- Job: close the rear of a welding robot's base and carry its sockets, back-up battery and encoder board.
- Datum: the base's lower middle thread; y across, z up. The base has M5 threads at y 0 and ±100, z 0 and 158, behind a gasket 0.85 mm thick when squeezed.
- Three upright sockets at y 0 and ±68, z 94. Each has a 34 × 85 body that passes through and four M4 screws at ±16, ±51.5.
- Board on four press-in standoffs, Ø4.2, at y ±31, z 17 and 61.
- Battery box outside: M4 screws at y −84 and −12, z 21; lead bush Ø9.8 at y −60, z 21.
- Protective earth: M5 at y 50, z 28, on bare metal.
- Must stay within y ±112, z −12 to 170.
- Plugs are locked by hand levers; spatter and dust outside.
- Yearly need: 300.

Everything here sits in one plane, so a flat plate does the job and needs no bend. Laser cutting makes the outline and the three 35 × 86 mm windows in one pass, with no tool to pay for. The holes are then drilled and tapped.

I take 5 mm mild steel. It gives the M4 threads seven turns and the M5 earth thread six, so no nuts have to be held behind the sockets. The webs between the windows are 68 − 35 = 33 mm wide, which leaves room for the upper standoffs and keeps the plate stiff when a lever is pulled.

The plate measures 220 × 178 mm with 8 mm corners and stays inside the base's edge. Six 5.5 mm holes take the screws that squeeze the gasket. Powder coat keeps off rust; the threads, the standoffs' holes and the earth point are masked, since paint there would keep the standoffs from pressing in and break the earth path.

The model, in OpenSCAD:

```openscad
// Connector plate, drawn in its place on the robot: x points into the base, and the brief's datum, the base's lower middle thread, lies at x -280, y 0, z 30.

$fn = 96;

CLEAR_M5 = 5.5;

BOX_REAR = -282;
PLATE_X = BOX_REAR + 2; // the machined face for the connector plate

// Places on the plate are [y, z]
PLATE_TAPS = grid([-100, 0, 100], [30, 188]);

GASKET_GAP = 0.85;
PANEL = 5;
PANEL_X = PLATE_X - GASKET_GAP - PANEL;
PANEL_SIDE = [[-110, 110], [20, 198], 8]; // y span, z span, corner radius
SOCKETS = grid([-68, 0, 68], [124]);
SOCKET_BODY = [35, 86];
SOCKET_SCREWS = grid([-16, 16], [-51.5, 51.5]);
SOCKET_TAP = 4;
BOARD_AT = [0, 69];
BOARD_HOLES = grid([-31, 31], [-22, 22]);
STANDOFF_HOLE = 4.2;
BATTERY_AT = [-48, 51]; // outside, so that the cells are changed under power
BATTERY_WAY = [-60, 51];
BATTERY_WAY_D = 10;
BATTERY_TAPS = grid([-36, 36], [0]);
BATTERY_TAP = 4;
EARTH_AT = [50, 58];
EARTH_TAP = 5;

function grid(us, vs) = [for (u = us, v = vs) [u, v]];

module oblong(us, vs, r) {
    translate([us[0] + r, vs[0] + r])
        offset(r = r)
            square([us[1] - us[0] - 2 * r, vs[1] - vs[0] - 2 * r]);
}

module holes(places, d) {
    for (p = places)
        translate(p) circle(d = d);
}

module socket() {
    oblong([-SOCKET_BODY[0] / 2, SOCKET_BODY[0] / 2],
           [-SOCKET_BODY[1] / 2, SOCKET_BODY[1] / 2], 2);
    holes(SOCKET_SCREWS, SOCKET_TAP);
}

module connector_plate() {
    linear_extrude(PANEL)
        difference() {
            oblong(PANEL_SIDE[0], PANEL_SIDE[1], PANEL_SIDE[2]);
            holes(PLATE_TAPS, CLEAR_M5);
            for (at = SOCKETS)
                translate(at) socket();
            translate(BOARD_AT) holes(BOARD_HOLES, STANDOFF_HOLE);
            translate(BATTERY_AT) holes(BATTERY_TAPS, BATTERY_TAP);
            holes([BATTERY_WAY], BATTERY_WAY_D);
            holes([EARTH_AT], EARTH_TAP);
        }
}

translate([PANEL_X, 0, 0])
    rotate([90, 0, 90])
        connector_plate();
```
